Two upright plates form the front of a heavy drilling rig's frame, and this is one of them. Take x forward from the front axle and z up from the ground. The axle bolts to a 40 mm seat plate, 460 mm long, whose top is at z = 830. The two plates stand 850 mm apart between centres, evenly about the rig's middle. A jack beam's rear face is at x = 900 and its top at z = 790; it is a 320 mm square tube with corners rounded to 28 mm. One jack can push up 320 kN at x = 1,060, as far as 1,890 mm from the rig's middle with its outrigger out. A 40 mm top plate, 1,120 mm wide, is welded across both sides at z = 1,120 and ends at x = 930. The next frame section butts on at x = −1,250. Nothing may hang below z = 450. Make 24 a year.

The plate is 50 mm S355, cut to shape. It runs from z = 470 to the top plate, and rises over the axle in an arch whose flat top takes the seat. That leaves 290 mm of depth, the weakest part.

With its half of the top plate but no cheeks, this section would have a modulus of about 1.4 million mm³ at its lower edge. At the arch's front corner, x = 270, the jack bends it with 320 × 0.79 = 253 kN·m, which would be about 180 MPa before any twist of the frame.

With the twist, the plate alone would be too weak. The frame is open below, and resists twist only by bending its two plates against each other. With the outrigger out and the other jack slack, the jack beam levers 320 × 2,315 / 850 = 872 kN on to the nearer plate. That makes 689 kN·m, which would be about 490 MPa, and 50 mm S355 yields at 335. So a 40 mm S355 cheek is welded to each face over the arch, from x = −450 to 450. It stops 50 mm below the top plate, which keeps it clear of the console's bolts, leaves room to weld and costs the section next to nothing. Its foot is notched 20 mm deep at x = ±180, over the axle's bolts in the seat. About 860 kN must enter each cheek ahead of x = 270, through 600 mm of weld along its top, its end and its foot beyond the arch; with a throat of 10 mm that is about 140 MPa. The modulus is 3.1 million mm³ and the stress at x = 270 about 220 MPa. At the front notches the modulus is 2.76 million mm³, and 872 × 0.88 = 767 kN·m makes about 280 MPa. Behind that the moment still grows, until the console's foot bears down on the top plate at x = 20. There it is 872 × 1.04 = 907 kN·m, or about 290 MPa if the seat gives no help: below yield, but with little to spare.

The arch's flanks slope out from ±270 mm at the top to ±430 at the belly, so the depth grows gradually. Its corners are rounded, 20 mm above and 40 mm below.

In front, the plate butts against the jack beam's rear face and steps 30 mm over its top. The beam's rounded corner takes up 28 mm of the step, so a square notch would meet only 2 mm of flat steel. The inner corner of the notch is therefore rounded to 28 mm too, and is dressed to lie on the beam's corner. The jack's push so bears on steel as well as on the weld. The step's 30 × 50 mm would yield at about 500 kN, so the weld must take the rest of the 872.

The model, in CadQuery:

```python
"""Front frame side, drawn lying flat: x is forward from the front axle, y is the height above the ground, and the thickness lies evenly about z = 0."""

import cadquery as cq

OUTER = 320
OUTER_WALL = 14  # the jack beam's corners are rounded to twice this
TYRE_D = 1370
AXLE_Z = TYRE_D / 2
AXLE_HALF = 105
FRAME_T = 50
ARCH_CHEEK = (40, 450, 50)  # thickness, half the length, room below the top plate
AXLE_BOLT_X, BOLT_NOTCH = 180, (25, 20, 15)  # notch: half the width, depth, corner radius
BELLY = 470
FRONT_TOP = 1120
TOP_T = 40
FRAME_JOINTS = (900, -1250, -5200, -7635)

front, rear, seat = *FRAME_JOINTS[:2], AXLE_Z + AXLE_HALF + TOP_T

frame = (
    cq.Workplane("XY", origin=(0, 0, -FRAME_T / 2))
    .polyline([
        (front, BELLY), (front, BELLY + OUTER), (front + 30, BELLY + OUTER), (front + 30, FRONT_TOP), (rear, FRONT_TOP), (rear, BELLY),
        (-430, BELLY), (-270, seat), (270, seat), (430, BELLY),
    ])
    .close()
    .extrude(FRAME_T)
    .edges("|Z").edges(cq.selectors.NearestToPointSelector((front, BELLY + OUTER, 0))).fillet(2 * OUTER_WALL)
    .edges("|Z").edges(cq.selectors.BoxSelector((-431, BELLY - 1, -1), (431, BELLY + 1, 1))).fillet(40)
    .edges("|Z").edges(cq.selectors.BoxSelector((-271, seat - 1, -1), (271, seat + 1, 1))).fillet(20)
)

# A cheek is welded to each face over the arch; its foot is notched over the axle's bolts
(cheek_t, end, room), (half, depth, r) = ARCH_CHEEK, BOLT_NOTCH
cheeks_t = FRAME_T + 2 * cheek_t
notches = (
    cq.Workplane("XY", origin=(0, 0, -cheeks_t / 2))
    .pushPoints([(s * AXLE_BOLT_X, seat + depth / 2) for s in (-1, 1)])
    .rect(2 * half, depth)
    .extrude(cheeks_t)
    .edges("|Z and >Y").fillet(r)
)
cheeks = (
    cq.Workplane("XY", origin=(-end, seat, -cheeks_t / 2))
    .box(2 * end, FRONT_TOP - room - seat, cheeks_t, centered=False)
    .cut(notches)
)

result = frame.union(cheeks)
```
